Needed: the gear on the input stub of a robot's wrist reducer, driven at right angles by a bevel pinion.

- Datum: the point where the two axes cross. Distances run along the stub, toward the reducer.
- Pinion: straight bevel, 20 teeth, module 3, 9 mm face, case hardened; the ratio is 1:1.
- Stub: 19.96 mm, from 26.3 to 45, with a 6 × 6 key standing 2.5 mm proud from 27.3 to 44; a 28 mm shoulder at 45.
- A shim of 0.3 to 0.7 mm, picked at assembly, lies against the shoulder to set the backlash.
- An M6 end screw with a 30 mm washer holds the gear.
- It turns in a 68 mm bore, in grease.
- 24.5 N·m at peak, reversing, up to 1700 rpm. Flanks can't be ground after hardening.
- 400 a year.

With equal teeth on both shafts, the pitch cones stand at 45° and the gear measures about 64 mm over its tips. That leaves nearly 2 mm a side in the 68 mm bore.

The back ends at 44.5, so a middle shim of 0.5 mm fills the gap to the shoulder and the others move the gear 0.2 mm either way. The front face lies at 26, just past the stub's end, so the washer clamps the gear. That face is flat and about 43 mm wide, with room for the 30 mm washer inside the teeth.

A 36 mm hub leaves about 5 mm over the keyway. The key bears 2450 N on 2.5 × 16.7 mm, or 59 MPa.

The gear is turned from 16MnCr5, its teeth milled, then broached and case hardened to match the pinion. Only the bore is ground afterwards. Each tooth is cut 0.15 mm thin, to allow for growth in the quench.

The part in build123d (millimetres):

```python
"""Bevel wheel."""

import math
from typing import NamedTuple
from build123d import *

RIGHT = Rot(90, 0, 0)
LEAD = 0.5  # lead-in chamfer
LIP_LEAD = (2, 4.5)  # the cone on a shaft that enters a lip seal, DIN 3760: a side, and long
ORING_RAMP = 30
BACKLASH = 0.05  # of the module, off each tooth: 0.3 mm a mesh at module 3, since the flanks run as they come from the quench
SHIM_T = 0.5
PITCH = {3: 0.5, 4: 0.7, 5: 0.8, 6: 1, 8: 1.25, 10: 1.5, 12: 1.75, 16: 2, 20: 2.5}
KEYS = {14: (5, 5, 3), 15: (5, 5, 3), 20: (6, 6, 3.5), 24: (8, 7, 4), 35: (10, 8, 5)}  # DIN 6885: shaft: width, height, depth in the shaft


class Turned(NamedTuple):
    """A round piece: steps (diameter, from, to) along z. The edge at z = nose leads into a lip seal; `bell` rounds the bore's mouths."""

    outside: list
    inside: list = []
    grooves: list = []
    nose: float = None
    bell: float = 0


class Mitre(NamedTuple):
    """A straight bevel gear of 45 degrees: apex at the origin, hub or stem toward +z, a tooth on +x. Its tips may be turned down to `top`."""

    module: float
    teeth: int
    face: float
    bore: float
    hub: Turned
    keyed: int = 0
    top: float = math.inf


def polar(r, angle):
    return r * math.cos(math.radians(angle)), r * math.sin(math.radians(angle))


def oblong(w, h, r=0, x=0, y=0):
    return [(x - w / 2, y - h / 2, r), (x + w / 2, y - h / 2, r), (x + w / 2, y + h / 2, r), (x - w / 2, y + h / 2, r)]


def inset(outline, by):
    """An anticlockwise outline with its sides moved inward."""
    moved = []
    for before, here, after in zip(outline[-1:] + outline[:-1], outline, outline[1:] + outline[:1]):
        a, b = ((Vector(*q[:2]) - Vector(*p[:2])).normalized().rotate(Axis.Z, 90) for p, q in ((before, here), (here, after)))
        corner = Vector(*here[:2]) + (a + b) * (by / (1 + a.dot(b)))
        moved.append((corner.X, corner.Y, *(max(r - by, 5) for r in here[2:])))
    return moved


BEVEL_WHEEL = Mitre(3, 20, 9, 20, Turned([(36, 36, 45 - SHIM_T)], [(20, 26, 45 - SHIM_T)]), 20)


def outline_face(corners, at=Location()):
    """A face inside straight sides and rounded corners."""
    runs = []
    for before, here, after in zip(corners[-1:] + corners[:-1], corners, corners[1:] + corners[:1]):
        p, r = Vector(*here[:2]), here[2] if len(here) > 2 else 0
        a, b = (Vector(*before[:2]) - p).normalized(), (Vector(*after[:2]) - p).normalized()
        half = math.radians(a.get_angle(b)) / 2
        runs.append([p + a * (r / math.tan(half)), p + (a + b).normalized() * (r / math.sin(half) - r),
                     p + b * (r / math.tan(half))] if r else [p])
    sides = []
    for run, following in zip(runs, runs[1:] + runs[:1]):
        if len(run) == 3:
            sides.append(Edge.make_three_point_arc(*run))
        if (following[0] - run[-1]).length > 1e-6:
            sides.append(Edge.make_line(run[-1], following[0]))
    return at * Face(Wire(sides))


def prism(corners, z0, z1, at=Location()):
    return at * Solid.extrude(outline_face(corners, Pos(0, 0, z0)), (0, 0, z1 - z0))


def block(x0, x1, y0, y1, z0, z1, r=0):
    box = Solid.make_box(x1 - x0, y1 - y0, z1 - z0, Plane((x0, y0, z0)))
    return box.fillet(r, box.edges()) if r else box


def rod(d, z0, z1, at=Location()):
    return at * Solid.make_cylinder(d / 2, z1 - z0, Plane((0, 0, z0)))


def spun(corners, at=Location()):
    """An outline in radius and z, revolved about z."""
    return at * Solid.revolve(outline_face(corners, RIGHT), 360, Axis.Z)


def tap_drill(m):
    return round(m - PITCH[m] + 0.001, 1)


def drilled(cut):
    """Diameter and depth of the drill that goes first."""
    if cut.kind == "tap":
        return tap_drill(cut.d), cut.depth + 1.6 * PITCH[cut.d]
    return (cut.d - 0.3, cut.depth + 1) if cut.kind == "ream" else (cut.d, cut.depth)


def cutter(cut):
    """The metal that a machining cut takes away."""
    r, depth = cut.d / 2, cut.depth
    if cut.kind == "back" and not cut.size:
        return rod(2 * cut.d, -depth, 0, cut.at) - rod(cut.d, -depth, 0, cut.at)
    if cut.kind in ("flat", "back"):
        return prism(oblong(*cut.size, r), -depth, 0, cut.at)
    if cut.kind == "rim":
        return prism(cut.size, -depth, 0, cut.at) - prism(inset(cut.size, cut.d), -depth, 0, cut.at)
    if cut.kind in ("lead", "ramp"):
        flare = depth * math.tan(math.radians(ORING_RAMP)) if cut.kind == "ramp" else depth
        return spun([(0, 0), (r + flare, 0), (r, -depth), (0, -depth)], cut.at)
    if cut.kind == "seat":
        return spun([(0, 0), (r + LEAD, 0), (r, -LEAD), (r, -depth), (0, -depth)], cut.at)
    if cut.kind in ("round", "spot"):
        return rod(cut.d, -depth, 0, cut.at)
    d, deep = drilled(cut)
    pilot = [(d / 2, -depth), (d / 2, -deep)] if deep > depth else []
    return spun([(0, 0), (r, 0), (r, -depth), *pilot, (0, -deep - d / 2 / math.tan(math.radians(cut.point / 2)))], cut.at)


def machine(cuts):
    """Takes the cuts out of the part that is being built."""
    for kinds in (("round", "flat", "rim", "back"), ("seat",), ("spot", "lead", "ramp"), ("drill", "tap", "ream")):
        if tools := [cutter(cut) for cut in cuts if cut.kind in kinds]:
            add(tools, mode=Mode.SUBTRACT)


def stepped(steps, out, nose=None, lead=LEAD):
    """Radius and z along steps, with a lead-in on each edge. out: 1 for a shaft, -1 for a bore."""
    line = []
    for k, (d, z0, z1) in enumerate(steps):
        r = d / 2
        first = k == 0 or steps[k - 1][2] < z0 or out * (d - steps[k - 1][0]) > 2 * LEAD
        last = k == len(steps) - 1 or steps[k + 1][1] > z1 or out * (d - steps[k + 1][0]) > 2 * LEAD
        (deep0, long0), (deep1, long1) = (LIP_LEAD if z == nose else (lead, lead) for z in (z0, z1))
        line += [(r - out * deep0, z0), (r, z0 + long0)] if first else [(r, z0)]
        line += [(r, z1 - long1), (r - out * deep1, z1)] if last else [(r, z1)]
    return line


def bores(steps):
    """The steps of a bore, parted where metal stands between them."""
    gap = next((k for k in range(1, len(steps)) if steps[k - 1][2] < steps[k][1]), None)
    return [steps[:gap], steps[gap:]] if gap else [steps] * bool(steps)


def about_axis(line):
    return spun([(0, line[0][1]), *line, (0, line[-1][1])])


def keyway_top(shaft):
    _, height, depth = KEYS[shaft]
    return shaft / 2 - depth + height + 0.3


def keyway(shaft, z0, z1):
    return block(0, keyway_top(shaft), -KEYS[shaft][0] / 2, KEYS[shaft][0] / 2, z0, z1)


def half_tooth(module, teeth, r):
    """Half the angle that an involute tooth of 20 degrees fills at radius r."""
    pitch, pressure = module * teeth / 2, math.radians(20)
    roll = math.acos(min(pitch * math.cos(pressure) / r, 1))
    return math.degrees((math.pi / 2 - BACKLASH) * module / (2 * pitch) + math.tan(pressure) - pressure - math.tan(roll) + roll)


def mitre_profile(gear):
    """Radius and z of the blank's outside, from the toe to the hub's end."""
    pitch, lean = gear.module * gear.teeth / 2, math.sqrt(0.5)
    toe = 1 - gear.face * lean / pitch
    tip, root = (pitch + gear.module * lean, pitch - gear.module * lean), (pitch - 1.25 * gear.module * lean, pitch + 1.25 * gear.module * lean)
    heel, (hub, back, _) = min(gear.top / 2 / tip[0], 1), gear.hub.outside[0]
    return [(tip[0] * toe, tip[1] * toe), (tip[0] * heel, tip[1] * heel), (tip[0] * heel, back), (hub / 2, back),
            *stepped(gear.hub.outside, 1)[2:]], (root[0] * toe, round(root[1] * toe))


def mitre_gap(gear):
    """The corners of the gap on +x where it crosses the back cone: one flank, from the root outward. Each runs straight to the apex."""
    lean = math.sqrt(0.5)
    teeth = gear.teeth / lean
    pitch = gear.module * teeth / 2
    flank = [polar(r, 180 / teeth - half_tooth(gear.module, teeth, r))
             for r in (pitch + k * gear.module for k in (-1.25, -0.65, -0.2, 0.25, 0.7, 1.3))]
    return [Vector(u * lean, v, gear.module * gear.teeth - u * lean) for u, v in flank]


gear = BEVEL_WHEEL
cuts = ()

outside, (dish_r, dish_z) = mitre_profile(gear)
flank = mitre_gap(gear)
section = flank + [Vector(p.X, -p.Y, p.Z) for p in reversed(flank)]
end = outside[-1][1]
with BuildPart() as part:
    add(spun([(0, dish_z), (dish_r, dish_z), *outside, (0, end)]))
    with PolarLocations(0, gear.teeth, 180 / gear.teeth):
        add(Solid.make_loft([Wire.make_polygon([p * far for p in section]) for far in (0.6, 1.3)], ruled=True), mode=Mode.SUBTRACT)
    for bore in bores(gear.hub.inside):
        add(about_axis(stepped(bore, -1)), mode=Mode.SUBTRACT)
    for d, z0, z1 in gear.hub.grooves:
        add(rod(d + 20, z0, z1) - rod(d, z0, z1), mode=Mode.SUBTRACT)
    if gear.keyed:
        add(keyway(gear.keyed, dish_z - 1, end), mode=Mode.SUBTRACT)
    machine(cuts)

result = part.part
```
